- A feeler with a ball on top, one standing upright on each side of a toy robot's head. 400,000 a year.
- Datum: the toy's middle, with x outward, y to the back, z up from the axis of the mounting hole.
- The head is two shells that meet at y = 0. Between them each side has a pocket from x 18.1 to 20.3, with 0.03 mm to spare on each face, 7.7 mm high and 8.0 mm from front to back; it widens by 1 degree toward the joint.
- From the pocket a 3.8 mm hole leads out through a boss that ends at x 23.0. Its inner mouth is coned, from 5.0 mm at x 20.3 to 3.8 mm at x 20.9, which leaves room for a blend at the root.
- The ear beside it reaches x 22.4. The head's crown is at z 16.6, and the feeler should stay below it.
- Load: a child's pull of 90 N must not tear it off or out. It must not turn in its seat.
- It hits the floor in falls from 0.85 m.

A part that sticks out this far should give way in a fall, yet hold 90 N. A hard TPE, 90 Shore A with a strength of 15 MPa, does both.

The stem is 3.7 mm thick, so the pull puts 90 / 10.8 = 8.4 MPa on it. Inside the head it ends in a square root, 7.6 x 7.6 x 2.2 mm, which the two shells close over. Pulling the stem through that root shears it with 90 / (π x 3.7 x 2.2) = 3.5 MPa, and a 0.5 mm blend eases the corner. Being square, it cannot turn. Chamfers of 0.6 mm at front and back lead it into both pockets.

The stem runs out level, bends up on a 3 mm radius and carries a 7.8 mm ball at x 27.3. The ball's inner side is at 23.4, clear of the ear, and its top at 14.5, below the crown.

Front and back are alike, so one injection moulding, parted on its middle plane, serves both sides.

The part in CadQuery (millimetres):

```python
"""Antenna. Here z is measured from the floor under the toy: the axis of the mounting hole lies at z = 70.4."""

import cadquery as cq

BALL_X, BALL_Z, BALL_D, BALL_BLEND, STEM_D, STEM_Z, STEM_BEND = 27.3, 81.0, 7.8, 1.2, 3.7, 70.4, 3.0
KEY_X, KEY_T, KEY_W, KEY_BLEND, KEY_NOSE = 18.1, 2.2, 7.6, 0.5, 0.6  # square root of the antenna; a pull of 90 N shears it with 3.5 MPa

path = (
    cq.Workplane("XZ")
    .moveTo(KEY_X + KEY_T, STEM_Z)
    .lineTo(BALL_X - STEM_BEND, STEM_Z)
    .tangentArcPoint((STEM_BEND, STEM_BEND))
    .lineTo(BALL_X, BALL_Z - 1)
)
stem = cq.Workplane("YZ", origin=(KEY_X + KEY_T, 0, STEM_Z)).circle(STEM_D / 2).sweep(path)
ball = cq.Workplane("XZ", origin=(BALL_X, 0, BALL_Z)).sphere(BALL_D / 2)
antenna = (
    stem.union(ball)
    .edges(cq.selectors.NearestToPointSelector((BALL_X, 0, BALL_Z - BALL_D / 2)))
    .fillet(BALL_BLEND)
)

# its noses lead it into the pockets of both shells
key = (
    cq.Workplane("XY", origin=(KEY_X + KEY_T / 2, 0, STEM_Z))
    .box(KEY_T, KEY_W, KEY_W)
    .faces("|Y")
    .edges()
    .chamfer(KEY_NOSE)
)
antenna = antenna.union(key).edges("%CIRCLE").edges("<X").fillet(KEY_BLEND)

result = antenna
```
